This plate stiffens the padded back rest of a walking trainer and anchors its shoulder harness. Positions are in mm out from the mid-line and up from the two lower screws.

- Lower fixing: M5 screws at 100 out, into a beam behind, whose top is 44 up.
- Upper fixing: a 20 mm wide spine behind, with M5 points on the mid-line at 160 and 360.
- Each side, behind the plate: strap clamps with two M5 points 44 apart, centred at 79 out, 368 up and at 144 out, 127 up. Both lean out 6 degrees at the top.
- A 60 mm strap passes through the plate at 148 out, 166 up, with the same lean.
- Pads cover the front: 288 wide from -166 to 50, then 412 wide to 200, narrowing to 296 at 295 and on to 404. No hard edge may show.
- The harness pulls forward with 300 N.
- Patients sweat; air must reach the back.
- 120 a year.

The front lies under pads and a patient, so nothing may stand out there. The strap and spine fixings are therefore self-clinching M5 studs that point backward. Only the two lower screws have heads in front.

A flat 3 mm sheet of 5052, laser-cut, is stiff enough. Each upper strap pulls up to 150 N at 79 mm from the spine, or 12 N m. Even if only the 95 mm strip above the windows worked, that would be about 83 MPa. The lower straps have the longer lever: 150 N at 148 mm out. The strip between the upper and lower windows is 90 mm at its narrowest, 58 mm out, and widens toward the spine round the windows' ends. The worst place is 45 mm out: 150 N at 103 mm, or 15.5 N m, on 96 mm of strip alone is about 107 MPa. In temper H32, which the sheet must have, 5052 may yield at as little as 130 MPa, so it holds.

The outline follows the pads and stays inside them: 264 mm wide below, 396 across the ribs and 280 at the shoulders, 550 high in all. The strap slots are 64 x 10 mm, with 2 mm to spare at each edge of the webbing, and lean with the straps. The lower straps turn over the slots' edges, and the upper straps over the plate's top edge. The laser leaves these edges square, and they could cut into the webbing. After cutting, a corner-rounding cutter therefore goes round both slots and the whole outline, and gives them a radius of 1 mm on both faces. The stud holes stay square-edged, since rounding would weaken the studs' hold. Four windows of 100 x 60 mm let air through and leave the middle whole for the spine. The beam covers the lowest 29 mm of the lower two.

The model, in build123d:

```python
"""Back plate. Heights (z) count from the floor, so the two lower screws are at 1140; y runs backward from the front face."""

import math
from build123d import *

CLEAR = {2: 2.4, 3: 3.4, 4: 4.5, 5: 5.5, 6: 6.6, 8: 9, 10: 11, 12: 13}  # ISO 273 clearance holes
X, Y, Z = Vector(1, 0, 0), Vector(0, 1, 0), Vector(0, 0, 1)
BACK_T, BACK_SCREWS = 3, [(x, 1140) for x in (-100, 100)]
SPINE_STUD_Z = (1300, 1500)
FOAM_T = 10
VEST_T = 3
SHOULDER_X = 85
SHOULDER_Z = 1570
SHOULDER_SPLAY = -6
UNDERARM_W = 60
UNDERARM_X = 90
SHOULDER_SLOT, SHOULDER_CLAMPS, SHOULDER_STUD_X = -256, (-62, -295), 22
WEB_EDGE_R = 1  # on edges that webbing turns over


def upright(points, y):
    return [(x, y, z) for x, z in points]


def block(xs, ys, zs, r=0, along=Axis.Z, mode=Mode.ADD):
    """A box between limits, with its edges along one axis rounded."""
    low, size = zip(*((min(v), abs(v[1] - v[0])) for v in (xs, ys, zs)))
    box = Solid.make_box(*size, Plane(low))
    add(box.fillet(r, box.edges().filter_by(along)) if r else box, mode=mode)


def pocket(xs, ys, zs, r=0, along=Axis.Z):
    block(xs, ys, zs, r, along, Mode.SUBTRACT)


def boss(d, points, way, length, mode=Mode.ADD):
    add([Solid.make_cylinder(d / 2, length, Plane(p, z_dir=way)) for p in points], mode=mode)


def holes(d, points, way, depth):
    boss(d, points, way, depth, Mode.SUBTRACT)


def path_through(points, closed=False):
    """Lines through points (u, v), with an arc at each one that is given as (u, v, radius)."""
    spots, corners = [Vector(p[0], p[1]) for p in points], []
    for k, p in enumerate(spots):
        if len(points[k]) < 3:
            corners.append([p])
            continue
        a, b, r = (spots[k - 1] - p).normalized(), (spots[(k + 1) % len(spots)] - p).normalized(), points[k][2]
        half = math.acos(a.dot(b)) / 2
        corners.append([p + a * (r / math.tan(half)), p + (a + b).normalized() * (r / math.sin(half) - r), p + b * (r / math.tan(half))])
    edges = []
    for k, corner in enumerate(corners):
        if len(corner) == 3:
            edges.append(Edge.make_three_point_arc(*corner))
        if closed or k + 1 < len(corners):
            edges.append(Edge.make_line(corner[-1], corners[(k + 1) % len(corners)][0]))
    return Wire(edges)


def outline(points):
    return Face(path_through(points, closed=True))


def both_halves(points, across=0):
    """The points and their mirror images; across names the coordinate that changes its sign."""
    return [*points, *(tuple(-c if i == across else c for i, c in enumerate(p)) for p in reversed(points) if p[across])]


def prism(points, along, limits, mode=Mode.ADD):
    """An outline in (y, z), (x, z) or (x, y), extruded along "x", "y" or "z" between limits."""
    plane, way = {"x": (Plane.YZ, X), "y": (Plane.XZ, Y), "z": (Plane.XY, Z)}[along]
    extrude(Pos(way * limits[0]) * (plane * outline(points)), limits[1] - limits[0], dir=way, mode=mode)


def about(half, middle=0):
    return middle - half, middle + half


def shoulder_frame(s):
    return Pos(s * SHOULDER_X, 0, SHOULDER_Z) * Rot(0, -s * SHOULDER_SPLAY, 0)


def shoulder_clamps(s):
    """Where the shoulder strap and the underarm strap are clamped."""
    return list(zip((0, s * UNDERARM_X), SHOULDER_CLAMPS))


def shoulder_studs(s):
    return [(u, z) for x, z in shoulder_clamps(s) for u in about(SHOULDER_STUD_X, x)]


def shoulder_slots():
    for s in (-1, 1):
        with Locations(shoulder_frame(s)):
            pocket(about(UNDERARM_W / 2 + 2, s * UNDERARM_X), (-FOAM_T - VEST_T, BACK_T), about(5, SHOULDER_SLOT), 3, Axis.Y)


def back_studs():
    return [spot(shoulder_frame(s), p) for s in (-1, 1) for p in upright(shoulder_studs(s), 0)]


def spot(frame, point):
    return (frame * Pos(Vector(point))).position


with BuildPart() as plate:
    prism(both_halves([(132, 990, 30), (132, 1200, 20), (198, 1240, 20), (198, 1340, 30), (140, 1430, 60), (140, 1540, 15)]), "y", (0, BACK_T))
    shoulder_slots()
    fillet([e for f in plate.faces().filter_by(Axis.Y) for e in f.edges()], WEB_EDGE_R)  # outline and slots only: the holes come later and stay square-edged
    holes(CLEAR[5], upright(BACK_SCREWS, 0), Y, BACK_T)
    holes(5, [(0, 0, z) for z in SPINE_STUD_Z] + back_studs(), Y, BACK_T)  # for M5 self-clinching studs
    with BuildSketch(Plane.XZ):  # windows for air
        with Locations((0, 1205), (0, 1395)), GridLocations(116, 1, 2, 1):
            SlotOverall(100, 60, rotation=90)
    extrude(amount=-BACK_T, mode=Mode.SUBTRACT)

result = plate.part
```
